Required: the outer body of a four-pole DC motor, 400 a year. It holds the magnets, closes their magnetic circuit and spaces the two end housings.

- Magnets: four arcs of 70°, outside Ø62, inside Ø48, 66 mm long, bonded in. Their lower ends lie 9 mm above the tube's lower end. Each gives about 0.35 T over a pole 29 mm wide.
- End housings: Ø70 outside, each with a register Ø65 x 3. The register floors are 77 mm apart and must touch the tube's ends.
- A Ø2 pin stands 2.5 mm out of each floor, 31.3 mm from the axis and midway between two magnets, and must fix the tube's angle.
- Two M4 tie screws inside pull the housings together. They run 28.5 mm from the axis, at 90° to the pins, through the gaps between magnets.
- Motor torque up to about 0.85 N m; a brake on the lower housing holds up to 1.5 N m. Indoors.

Half of each pole's flux passes along the wall: 14.5 mm x 0.35 T / 3.5 mm is about 1.5 T, close to what mild steel carries well. That settles a 3.5 mm wall, Ø69 over a Ø62 bore, in S235. Aluminium would not close the circuit.

It is turned and bored from pipe, so that bore and registers run true to each other. The bore narrows to Ø61.2 over the lowest 9 mm, and this ledge sets the magnets' height while the adhesive cures. It can't reach much further inward, as the tie screws pass it by 0.1 mm.

The ends are turned to Ø64.92 for the registers. The shoulders behind them stay 0.15 mm short of the housings, so the tube's ends do the seating. A notch 2.1 mm wide and 2.8 mm deep at each end takes the pin. The magnets are set out from the notch, the nearest two with their middles 45° to either side. The outside is painted; bore and registers stay bare.

The model, in CadQuery:

```python
"""Motor tube, upright. z = 0 is the lower housing's rim, 3 mm above the tube's lower end; TUBE_Z and MAGNET_Z are heights in the whole motor, where that rim lies at 91."""

import cadquery as cq

TUBE_Z = (91, 162)
TUBE_D, TUBE_BORE, TUBE_END_D, TUBE_END_L, TUBE_PLAY = 69, 62, 65, 3, 0.08  # the ends fit their registers H8/f8
TUBE_LEDGE_D = 61.2
TUBE_NOTCH = (2.1, 2.8)
TUBE_PIN_X = -31.3
TUBE_EDGE, BORE_EDGE = 0.4, 0.3  # chamfers
MAGNET_Z = (97, 163)

TUBE_L, TUBE_SHOULDER = TUBE_Z[1] - TUBE_Z[0], 0.15  # the shoulders stay this far short, so that the tube's ends seat
BOTTOM, TOP = -TUBE_END_L, TUBE_L + TUBE_END_L
LEDGE_Z = MAGNET_Z[0] - TUBE_Z[0]
END_R, TUBE_R, BORE_R, LEDGE_R = (TUBE_END_D - TUBE_PLAY) / 2, TUBE_D / 2, TUBE_BORE / 2, TUBE_LEDGE_D / 2

# the half section (radius, z)
TUBE_CONTOUR = [
    (END_R - TUBE_EDGE, BOTTOM),
    (END_R, BOTTOM + TUBE_EDGE),
    (END_R, TUBE_SHOULDER),
    (TUBE_R - TUBE_EDGE, TUBE_SHOULDER),
    (TUBE_R, TUBE_SHOULDER + TUBE_EDGE),
    (TUBE_R, TUBE_L - TUBE_SHOULDER - TUBE_EDGE),
    (TUBE_R - TUBE_EDGE, TUBE_L - TUBE_SHOULDER),
    (END_R, TUBE_L - TUBE_SHOULDER),
    (END_R, TOP - TUBE_EDGE),
    (END_R - TUBE_EDGE, TOP),
]
TUBE_INSIDE = [
    (BORE_R + BORE_EDGE, TOP),
    (BORE_R, TOP - BORE_EDGE),
    (BORE_R, LEDGE_Z),
    (LEDGE_R, LEDGE_Z),
    (LEDGE_R, BOTTOM),
]

notches = (
    cq.Workplane("XY")
    .pushPoints([(TUBE_PIN_X, 0, BOTTOM), (TUBE_PIN_X, 0, TOP)])
    .box(TUBE_D - TUBE_BORE, TUBE_NOTCH[0], 2 * TUBE_NOTCH[1])
)

tube = (
    cq.Workplane("XZ")
    .polyline([*TUBE_CONTOUR, *TUBE_INSIDE])
    .close()
    .revolve(360, (0, 0, 0), (0, 1, 0))
    .cut(notches)
)

result = tube
```
